- Job: close the electrical well in the underside of a spraying drone's hull, and let its leads out.
- Datum: the well's centre on the hull's flat underside; x, y level, in mm.
- Well: eight-sided, with corners at (±38.5, ±69) and (±69, ±38.5). Eight 2.3 mm pilot holes at (±75, ±28) and (±28, ±75).
- A foam ring, 1.5 thick, lies round the well's edge and must be squeezed to 1.0.
- Two 8 mm battery leads come down at (-45, ±12), bend at 24 radius and leave level toward -x, 16 below the hull. Their grommets suit 12 mm holes in a 2 mm wall.
- A bung for a 16 mm hole at (0, -42); an M12 breather at (24, 0).
- A battery is drawn out 23 below the hull.
- Rain, dust, hosing. 2,000 a year.

The cover has to squeeze its seal evenly and turn two stiff leads within 23 mm. It is a glass-filled nylon moulding, because the trough for the leads would be hard to form in sheet.

The plate is 2 mm thick, as the grommets ask. A pad 1 mm high at each of the eight screws stops it on the hull, so the 1.5 mm foam is squeezed by a third however hard the screws are driven. A lip, 4 mm high, enters the well by 3 mm and centres the cover.

The leads pass through a trough 16.5 mm deep. One end slopes at 45 degrees, square to the leads halfway round their bend, so the 12 mm grommet holes are round and the leads aren't kinked. The trough's floor is 17.5 mm below the hull, which leaves 5.5 mm over the battery's way out. Outside the trough the leads hang lower, to 20 mm, and leave 3 mm. Those two holes are drilled, as they lie across the mould's draw; bung, breather and screw holes are moulded.

The part in CadQuery (millimetres):

```python
"""Belly cover. The origin is on the plate's upper face, 1 below the hull's underside, with z up.
BELLY and LEAD_Z are heights from a level 48 above that underside."""

import math
import cadquery as cq

DRAFT = 0.6
BELLY = -48
WELL, WELL_CUT = 69, 38.5  # the eight-sided well for the distribution board
BATTERY_PADS = ((-45, 12), (-45, -12))  # plus, minus
BELLY_SCREW = (75, 28)
BELLY_T = 2
BELLY_GAP = 1
LEAD_BEND, LEAD_Z, GROMMET_HOLE = 24, -64, 12  # the battery's leads turn level in a trough of the cover, above the battery's way out
LEAD_HOLE = (0, -42, 16)  # in board and cover; it passes the leads' plugs
BREATHER, BREATHER_HOLE = (24, 0), 12.3  # the barometer's static port, under the belly and out of the rotors' wash; the 5.8 L of the hull follow it within 0.1 s


def tan(angle):
    return math.tan(math.radians(angle))


def corners(x, y):
    return [(x, y), (-x, y), (-x, -y), (x, -y)]


def oblong(x0, x1, y0, y1):
    return [(x0, y0), (x1, y0), (x1, y1), (x0, y1)]


def well(inset):
    """The well's outline with each side moved inward."""
    half, cut = WELL - inset, WELL_CUT - inset * tan(22.5)
    right = [(cut, -half), (half, -cut), (half, cut), (cut, half)]
    return [*right, *((-x, y) for x, y in reversed(right))]


def stepped(*levels):
    """A loft through (height, outline) levels."""
    wires = [cq.Wire.makePolygon([(x, y, z) for x, y in outline], close=True) for z, outline in levels]
    return cq.Workplane(obj=cq.Solid.makeLoft(wires, True))


BELLY_BOSSES = [*corners(*BELLY_SCREW), *corners(*reversed(BELLY_SCREW))]
COVER_Z = BELLY - BELLY_GAP


def lead_trough(under=0.0):
    """The trough in the belly cover, or its inside. One of its ends slopes square to the battery's leads."""
    x, y = BATTERY_PADS[0]
    end = x + LEAD_Z - COVER_Z + math.sqrt(2) * (under - BELLY_T / 2)
    floor, half = LEAD_Z - COVER_Z - 1.5 + under, y + 12 - under
    return stepped(
        (floor, oblong(end - floor, -36 - under, -half, half)),
        (0, oblong(end, -28 - under, -half - 0.5, half + 0.5)),
    )


def moulded_belly_cover():
    plate = cq.Workplane("XY").polyline(well(-2.6)).close().extrude(-BELLY_T)
    ears = cq.Workplane("XY").pushPoints(BELLY_BOSSES).circle(5.5).extrude(-BELLY_T)

    # locating lip
    lip = stepped((0, well(0.3)), (4, well(0.3 + 4 * tan(3)))).cut(
        stepped((0, well(1.7 + 5 * tan(3))), (5, well(1.7)))
    )

    boss = cq.Solid.makeCone(3.3, 3.3 - BELLY_GAP * tan(DRAFT), BELLY_GAP)
    bosses = cq.Workplane("XY").pushPoints(BELLY_BOSSES).eachpoint(lambda at: boss.moved(at))

    x, y, d = LEAD_HOLE
    holes = (
        cq.Workplane("XY", origin=(0, 0, 2))
        .pushPoints(BELLY_BOSSES).circle(3.4 / 2).extrude(-5)
        .pushPoints([(x, y)]).circle(d / 2).extrude(-5)
        .pushPoints([BREATHER]).circle(BREATHER_HOLE / 2).extrude(-5)
    )
    return (
        plate.union(ears)
        .union(lip)
        .union(lead_trough())
        .union(bosses)
        .cut(lead_trough(BELLY_T))
        .cut(holes)
    )


def make_belly_cover():
    # halfway round the leads' bend
    bend = cq.Plane(
        origin=(BATTERY_PADS[0][0] - LEAD_BEND, 0, LEAD_Z + LEAD_BEND - COVER_Z),
        xDir=(0, 1, 0),
        normal=(1, 0, 1),
    )
    grommets = (
        cq.Workplane(bend)
        .workplane(offset=BELLY_T / 2 + 1)
        .pushPoints([(y, -LEAD_BEND) for _, y in BATTERY_PADS])
        .circle(GROMMET_HOLE / 2)
        .extrude(-BELLY_T - 2)
    )
    return moulded_belly_cover().cut(grommets)


result = make_belly_cover()
```
